A camera looks down on small parts from an arm that slides on an upright post and clamps at any height. The arm's underside must reach from 306 to 406 mm above the table, with a 14 mm stop collar below it and another above the 16 mm arm. A second arm, with a ring light, sits at 184 mm. All have 20 mm bores. Camera, lens and arm load the post with 0.33 N m. The table is 15 mm steel with a single 9 mm hole, reached from below. The picture should not shift by more than 0.05 mm under this load. Forty a year, in an oily workshop.

With the arm at its highest, the upper collar ends at 406 + 16 + 14 = 436 mm. A 450 mm post leaves 14 mm above it.

The bores fix the diameter; I take 19.95 mm, so the arms slide freely when slack and still clamp. At 406 mm the camera's load moves the post by Mh²/2EI = 330 × 406²/(2 × 193 000 × 7780) = 0.02 mm.

Stainless 303 needs no coating, which the clamps would scrape off, and it cuts easily. The bar is faced, tapped and centreless ground, which gives one diameter over the whole length. An M8 thread 20 mm deep in the foot takes a screw from under the table. Both ends have a 1 mm chamfer, so the arms start easily.

The model, in CadQuery:

```python
"""Tall post."""

import cadquery as cq

LEAD_IN = 0.5
POST_FIT = 0.05
POST_D = 20
TALL_POST = 450
BAR_THREAD = 20


def make_tall_post():
    """Chamfered at both ends, and tapped M8 at the bottom."""
    return (
        cq.Workplane("XY")
        .circle((POST_D - POST_FIT) / 2)
        .extrude(TALL_POST)
        .edges("%CIRCLE")
        .chamfer(2 * LEAD_IN)
        .faces("<Z")
        .workplane()
        .hole(8, BAR_THREAD)
    )


result = make_tall_post()
```
